Background: a welding head hangs on the end of a beam and has to tilt two ways. This piece sits between them. Datum: the tilt pivot; z runs outward to the head, x forward along the pivot's axis.

- The beam's end is a half lap, 49.9 round, behind the plane x = 0. It carries 72 face teeth of 60 degrees between radii 21 and 24.5, meshing on that plane. Their tips stand 0.6 mm past it, and one gap lies on the z axis, towards the head.
- A fixed 16 mm bolt passes along x; its washer seats at x 20.
- A 10 mm pin in the beam's lap reaches 6 mm past x = 0, 15.5 from the pivot towards the head.
- The head's flat back lies at z 80. It has a like pin, 15.5 forward of the axis.
- A ring, 50.3 in the bore and recessed 68.2 x 7.6, clamps this piece to the head.
- Both tilts: 45 degrees each way, then a stop.
- The head weighs 70 N m about the pivot; the bolt is tightened to 30 N m.
- 400 a year.

Most of this piece is round, so it is turned from C45 bar: a 49.9 mm shank ending in a flange of 68 x 8 for the clamp ring. The flange stands 0.4 mm proud of the ring's recess, so the screws grip it.

The pivot end is milled to a half lap whose outer face lies at x 20. Its face is relieved by 1 mm, so only the toothed ring touches. The 70 N m makes 3.1 kN at the teeth's mean radius. Their 30 degree flanks turn that into 1.8 kN pushing the laps apart, against about 9.4 kN from the bolt. The teeth therefore stay home, and they set the tilt in 5 degree steps.

For the stops I mill two arc grooves, 10.2 wide, one in the lap and one in the flange's face. Their floors lie 6.5 mm from the joint planes, 0.5 clear of the pins. Each lets its pin travel 45 degrees either way. Blackening protects the steel without building up on the teeth.

The model, in build123d:

```python
"""Knuckle."""

import math
from build123d import *

X = Vector(1, 0, 0)
Z = Vector(0, 0, 1)
LOW = (Align.CENTER, Align.CENTER, Align.MIN)
TUBE_D = 49.9
STOP_R = 15.5
STOP_PIN = 10
STOP_PIN_OUT = 6
TILT = 45
PIVOT_D = 16
LAP_T = 20
KNUCKLE_L = 80
KNUCKLE_FLANGE = 68
KNUCKLE_FLANGE_T = 8
TILT_TEETH = 72
TILT_RING = (21, 24.5)
TILT_TIP = 0.6
LAP_RELIEF = 1
TILT_ROOT = math.tan(math.radians(90 / TILT_TEETH)) / math.tan(math.radians(30))  # the slope of their roots


def at(point, way=Z, toward=None):
    """A place with its z along way and its x toward."""
    return Plane(point, x_dir=toward, z_dir=way).location


def half_section(points):
    with BuildSketch(Plane.XZ) as half:
        Polygon(*points, align=None)
    return half.sketch


def stepped(start, outside, inside=(), edge=0.5):
    """Half section of a turned piece from (diameter, end) steps; every outer corner has a lead-in chamfer."""
    def run(steps):
        ends = [start] + [end for _, end in steps]
        return [(d / 2, z) for k, (d, _) in enumerate(steps) for z in ends[k:k + 2]]

    corners = [Vector(p) for p in run(outside) + run(inside or [(0, outside[-1][1])])[::-1]]
    points = []
    for before, corner, after in zip(corners[-1:] + corners, corners, corners[1:] + corners[:1]):
        a, b = corner - before, after - corner
        size = min(edge, 0.4 * a.length, 0.4 * b.length)
        points += [corner - a.normalized() * size, corner + b.normalized() * size] if corner.X > 0 and a.cross(b).Z > 0 and size >= 0.2 else [corner]
    return half_section([(p.X, p.Y) for p in points])


def drill(points, way, d, depth):
    with Locations(*[at(p, way) for p in points]):
        Cylinder(d / 2, depth, align=LOW, mode=Mode.SUBTRACT)


def span(xs, ys, zs, mode=Mode.SUBTRACT):
    """A box between the given limits."""
    with Locations((sum(xs) / 2, sum(ys) / 2, sum(zs) / 2)):
        Box(xs[1] - xs[0], ys[1] - ys[0], zs[1] - zs[0], mode=mode)


def arc_groove(plane):
    """The way of a stop pin, about the plane's x."""
    with BuildSketch(plane) as groove:
        SlotArc(CenterArc((0, 0), STOP_R, -TILT, 2 * TILT, mode=Mode.PRIVATE), STOP_PIN + 0.2)
    return groove.sketch


def half_lap(side):
    """Cuts the round end of a knuckle half, about the origin: it lies on +x, and its shank leads to that side along z."""
    span((-40, LAP_RELIEF), (-40, 40), sorted((-side * 40, side * 30)))
    span((LAP_T, 40), (-40, 40), sorted((-side * 40, side * 22)))
    with BuildSketch(Plane.YZ) as corners:
        with Locations((0, -side * 20)):
            Rectangle(80, 40)
        Circle(TUBE_D / 2, mode=Mode.SUBTRACT)
    extrude(corners.sketch, 40, dir=X, mode=Mode.SUBTRACT)


def lap_teeth(first):
    """A ring of face teeth on the lap, which mesh on x = 0. first: the angle of one gap."""
    inner, outer = TILT_RING[0] - 0.2, TILT_RING[1] + 0.2
    root, top = -TILT_ROOT * inner, TILT_TIP + 0.2
    half = (top - root) * math.tan(math.radians(30))
    with BuildSketch(Plane.YZ.offset(-TILT_TIP)) as blank:
        Circle(TILT_RING[1])
        Circle(TILT_RING[0], mode=Mode.SUBTRACT)
    extrude(blank.sketch, TILT_TIP + LAP_RELIEF)
    with BuildPart(mode=Mode.PRIVATE) as gap:
        with BuildSketch(Plane.YZ.offset(inner)):
            Polygon((0, root), (half, top), (-half, top), align=None)
        extrude(amount=outer - inner, dir=(1, 0, -TILT_ROOT))
    with Locations(*[at((0, 0, 0), -X, Z) * Rot(0, 0, first + 360 * k / TILT_TEETH) for k in range(TILT_TEETH)]):
        add(gap.part, mode=Mode.SUBTRACT)


with BuildPart() as knuckle:
    revolve(stepped(-TUBE_D / 2 - 0.5, [(TUBE_D, KNUCKLE_L - KNUCKLE_FLANGE_T), (KNUCKLE_FLANGE, KNUCKLE_L)], edge=0.4), Axis.Z)
    half_lap(1)
    lap_teeth(180 / TILT_TEETH)
    drill([(0, 0, 0)], X, PIVOT_D + 0.1, LAP_T)
    extrude(arc_groove(Plane((0, 0, 0), x_dir=Z, z_dir=X)), STOP_PIN_OUT + 0.5, mode=Mode.SUBTRACT)
    extrude(arc_groove(Plane.XY.offset(KNUCKLE_L)), -STOP_PIN_OUT - 0.5, mode=Mode.SUBTRACT)

result = knuckle.part
```
